Inside a micro servo, one skeleton sets the distances between motor, gear pin and output; x runs from the case's middle, z from its underside. It fits an aluminium opening 10 mm wide, from x = -8 to 10.4, with R1.25 columns round screws at (±9.95, ±4.55), rests on its top at z = 14.2 inside a cover rebate 21.7 x 10.9 and 0.8 high, and stands on a board at z = 3. It takes an 8 mm motor from below (x = -6, z 3.1-14.1, can bare beyond x = -7.8), a 0.98 mm pin (x = -0.5, from z = 11.1) under a 9.7 mm wheel starting at 14.3, and at x = 5.5 a D-shaped potentiometer (7.9, flat at 3.3, z 9.1-13.1, three pins 2.4 inboard) below a D-shaped bearing plate (8.4, flat at 3.55, z 13.2-14) loaded by 30 N sideways; it also presses a lead at x = 9.8 down to z = 3.65. 100,000 yearly.

Gear centres of 5.5 and 6.0 mm decide how this is made: it is one PA6-GF30 moulding with the motor's seat, the pin's hole and the bearing plate's seat in the same mould half.

The motor's seat is 8.02 mm across from z = 12 up; below that the way in widens with draft. The pin stands 3.15 mm deep in a blind hole, whose 2.4 mm boss ends 0.05 mm under the wheel. A well 7.2 wide across the deck lets that wheel run low.

Potentiometer and bearing plate sit in D-shaped pockets, so they can't turn. Five small ribs in each pocket are crushed by 0.03 mm and centre the piece while adhesive cures. The plate stands on a ledge, clear of the potentiometer, so side load goes into the frame.

The deck's 0.8 mm rim is clamped under the cover. A tongue 0.8 thick and 4.6 wide reaches down over the lead.

CAD program (CadQuery, mm):

```python
"""Frame."""

import cadquery as cq
from math import cos, radians, sin, sqrt, tan

CASE_L = 22.8
CASE_W = 12
DRAFT = 0.5
BASE_H = 3.8
MIDDLE_H = 10.4
COVER_Z = BASE_H + MIDDLE_H
WALL, INNER_R = 1, 0.4  # middle and base
SCREW_X, SCREW_Y = 9.95, 4.55
BOSS_R = 1.25
CORNERS = [(sx, sy) for sx in (1, -1) for sy in (1, -1)]
OUT_X = 5.5
REBATE_WALL = 0.55
LEAD_IN = 0.3
MODULE_1, PINION_1, WHEEL_1 = 0.2, 8, 47
MODULE_3, PINION_3, WHEEL_3 = 0.3, 10, 30
PIN_X = OUT_X - MODULE_3 * (PINION_3 + WHEEL_3) / 2
MOTOR_X = PIN_X - MODULE_1 * (PINION_1 + WHEEL_1) / 2
WHEEL_GAP, END_PLAY, RUN_PLAY = 0.3, 0.05, 0.02
DECK_T, WELL_W, WELL_Z = 0.8, 7.2, 14  # gear 1 runs in a well across the deck
DECK_Z = COVER_Z + DECK_T
GEAR_1_Z = WELL_Z + WHEEL_GAP
PIN_BORE = 1
PIN_Z = 11.1
PIN_D = PIN_BORE - RUN_PLAY
BORE_LEAD_IN = 0.1
MOTOR_D = 8
GUARD_D = 8.4
GUARD_FLAT = 3.55
GUARD_Z = WELL_Z - DECK_T
POT_D = 7.9
POT_FLAT = 3.3
POT_H = 4
POT_HEADROOM = 0.1
POT_PIN_PITCH, POT_PIN_OFFSET = 2.5, 2.4
POT_Z = GUARD_Z - POT_HEADROOM - POT_H
FIT, SLIDE, PILOT_PLAY = 0.05, 0.1, 0.02  # play where a piece is located, slid in, or piloted for a mesh
POT_FLOOR, BAY_W, POCKET_MOUTH = 0.85, 7.8, 8  # the last in degrees
RIB_R, RIB_Y, RIB_ANGLES, RIB_CRUSH = 0.3, 1.7, (-60, 0, 60), 0.03
MOTOR_JAW, MOTOR_SEAT_Z, PARTS_WAY_W, PARTS_WAY_Z = 1.8, 12, 5, 4.2
CHANNEL_W, BRIDGE_W, BRIDGE_Z = 2.2, 2.6, 10.2
THRUST_D, PIN_PASS_D = 2.4, 1
BOARD_T = 0.8
BOARD_Z = 2.2
BOARD_TOP = BOARD_Z + BOARD_T
NOTCH_Z = 2.3
PINCH_R = 0.35
PINCH_GAP = 1
TONGUE_X = 9.8
TONGUE_T = 0.8
TONGUE_W = 4.6


def level(z, x=0):
    return cq.Location((x, 0, z))


def plane(z, x=0):
    return cq.Workplane("XY", origin=(x, 0, z))


def polar(radius, angle):
    return radius * cos(angle), radius * sin(angle)


def spread(height, taper=DRAFT):
    """How far a drafted wall leans over a height."""
    return abs(height) * tan(radians(taper))


def prism(sketch, z, height, x=0):
    return cq.Workplane().placeSketch(sketch.moved(level(z, x))).extrude(height)


def loft(start, start_z, end, end_z, x=0):
    return cq.Workplane().placeSketch(start.moved(level(start_z, x)), end.moved(level(end_z, x))).loft()


def drafted_box(x, z, length, width, height, taper):
    """A box centred on x, which narrows away from z if the taper is positive."""
    grow = -2 * spread(height, taper)
    return plane(z, x).rect(length, width).workplane(offset=height).rect(length + grow, width + grow).loft()


def room_sketch(wall, boss_r=BOSS_R, corner_r=INNER_R):
    """The case's inside, a wall's thickness in from its outside and clear of the four screw bosses."""
    at_bosses = cq.selectors.BoxSelector((-SCREW_X, -SCREW_Y, -1), (SCREW_X, SCREW_Y, 1))
    return (
        cq.Sketch()
        .rect(CASE_L - 2 * wall, CASE_W - 2 * wall)
        .push([(sx * (SCREW_X + boss_r), sy * (SCREW_Y + boss_r)) for sx, sy in CORNERS])
        .rect(4 * boss_r, 4 * boss_r, mode="s")
        .reset()
        .vertices(-at_bosses)
        .fillet(corner_r)
        .reset()
        .vertices(at_bosses)
        .fillet(boss_r)
        .reset()
    )


def d_sketch(diameter, flat):
    """A circle with a flat on its -x side."""
    radius = diameter / 2
    y = sqrt(radius**2 - flat**2)
    return cq.Sketch().arc((-flat, -y), (radius, 0), (-flat, y)).close().assemble()


def channel_sketch(grow=0):
    return (
        cq.Sketch()
        .rect(CHANNEL_W - 2 * FIT + 2 * grow, BAY_W - 2 * FIT + 2 * grow)
        .vertices()
        .fillet(INNER_R + grow)
        .reset()
    )


def ribs(z, diameter, flat, height):
    """Five crush ribs round a D on the output's axis; the three on its round balance the two on its flat."""
    back = RIB_R - RIB_CRUSH
    points = [polar(diameter / 2 + back, radians(a)) for a in RIB_ANGLES]
    points += [(-flat - back, side * RIB_Y) for side in (1, -1)]
    return plane(z, OUT_X).pushPoints(points).circle(RIB_R).extrude(height)


# The deck's rim lies on the middle case; the body below it reaches into the base and bears on the board
frame = prism(room_sketch(REBATE_WALL + FIT, BOSS_R + FIT), COVER_Z, DECK_T)
lean = spread(COVER_Z - BOARD_TOP)
body = loft(
    room_sketch(WALL + SLIDE, BOSS_R + SLIDE, INNER_R - SLIDE),
    COVER_Z,
    room_sketch(WALL + SLIDE + lean, BOSS_R + SLIDE + lean, INNER_R - SLIDE - lean),
    BOARD_TOP,
)
frame = frame.union(body)
frame = frame.cut(plane(WELL_Z, PIN_X).box(WELL_W, CASE_W, DECK_Z - WELL_Z, centered=(True, True, False)))

# The motor's seat, its drafted way in from below, and the window for the middle case's saddle
seat_r = (MOTOR_D + PILOT_PLAY) / 2
frame = frame.cut(plane(MOTOR_SEAT_Z, MOTOR_X).circle(seat_r).extrude(DECK_Z - MOTOR_SEAT_Z))
frame = frame.cut(
    plane(MOTOR_SEAT_Z, MOTOR_X)
    .circle(seat_r)
    .workplane(offset=BOARD_TOP - MOTOR_SEAT_Z)
    .circle(seat_r + spread(BOARD_TOP - MOTOR_SEAT_Z))
    .loft()
)
frame = frame.cut(
    drafted_box(MOTOR_X - MOTOR_JAW - MOTOR_D / 2, COVER_Z, MOTOR_D, CASE_W, BOARD_TOP - COVER_Z, -DRAFT)
)

# Bay and way over the board's parts, and pockets beside the gear pin's bridge
frame = frame.cut(
    drafted_box((CASE_L - CHANNEL_W) / 2, POT_Z - POT_FLOOR, CASE_L, BAY_W, BOARD_TOP - POT_Z + POT_FLOOR, -DRAFT)
)
frame = frame.cut(plane(0, MOTOR_X).box(MOTOR_D, PARTS_WAY_W, PARTS_WAY_Z, centered=(False, True, False)))
frame = frame.cut(prism(channel_sketch(), BRIDGE_Z, POT_Z - POT_FLOOR - BRIDGE_Z))
pocket_h = BRIDGE_Z - WELL_Z + DECK_T
pockets = loft(channel_sketch(), WELL_Z - DECK_T, channel_sketch(spread(pocket_h)), BRIDGE_Z)
bridge = drafted_box(0, WELL_Z - DECK_T, 2 * CHANNEL_W, BRIDGE_W, pocket_h, DRAFT)
frame = frame.cut(pockets.cut(bridge))

# Tongue over the lead, which keeps the pinch off the aluminium
frame = frame.union(
    drafted_box(
        TONGUE_X,
        POT_Z - POT_FLOOR,
        TONGUE_T,
        TONGUE_W,
        NOTCH_Z + PINCH_R + PINCH_GAP - POT_Z + POT_FLOOR,
        DRAFT,
    )
)

# Keyed pocket for the potentiometer, with five crush ribs that centre and clock it, and a slot for its pins
lean = spread(GUARD_Z - POT_Z)
frame = frame.cut(
    loft(
        d_sketch(POT_D + FIT, POT_FLAT + FIT / 2),
        POT_Z,
        d_sketch(POT_D + FIT + 2 * lean, POT_FLAT + FIT / 2 + lean),
        GUARD_Z,
        OUT_X,
    )
)
frame = frame.union(ribs(POT_Z, POT_D, POT_FLAT, POT_H - LEAD_IN))
frame = frame.cut(
    plane(POT_Z, OUT_X - POT_PIN_OFFSET)
    .slot2D(2 * POT_PIN_PITCH + PIN_PASS_D, PIN_PASS_D, 90)
    .extrude(-POT_FLOOR)
)

# The guard's seat, on a ledge clear of the potentiometer, with a tapered mouth and five more ribs
guard_seat = d_sketch(GUARD_D + FIT, GUARD_FLAT + FIT / 2)
lean = spread(DECK_Z - WELL_Z, POCKET_MOUTH)
guard_mouth = d_sketch(GUARD_D + FIT + 2 * lean, GUARD_FLAT + FIT / 2 + lean)
frame = frame.cut(prism(guard_seat, GUARD_Z, WELL_Z - GUARD_Z, OUT_X))
frame = frame.cut(loft(guard_seat, WELL_Z, guard_mouth, DECK_Z, OUT_X))
frame = frame.union(ribs(GUARD_Z, GUARD_D, GUARD_FLAT, WELL_Z - GUARD_Z))

# Thrust boss under gear 1, and the gear pin's blind hole; the cover's traps it there
boss_top = GEAR_1_Z - END_PLAY
frame = frame.union(plane(WELL_Z, PIN_X).circle(THRUST_D / 2).extrude(WHEEL_GAP - END_PLAY))
frame = frame.cut(plane(PIN_Z, PIN_X).circle(PIN_D / 2).extrude(boss_top - PIN_Z))
frame = frame.cut(
    plane(boss_top - BORE_LEAD_IN, PIN_X)
    .circle(PIN_D / 2)
    .workplane(offset=BORE_LEAD_IN)
    .circle(PIN_D / 2 + BORE_LEAD_IN)
    .loft()
)

result = frame
```
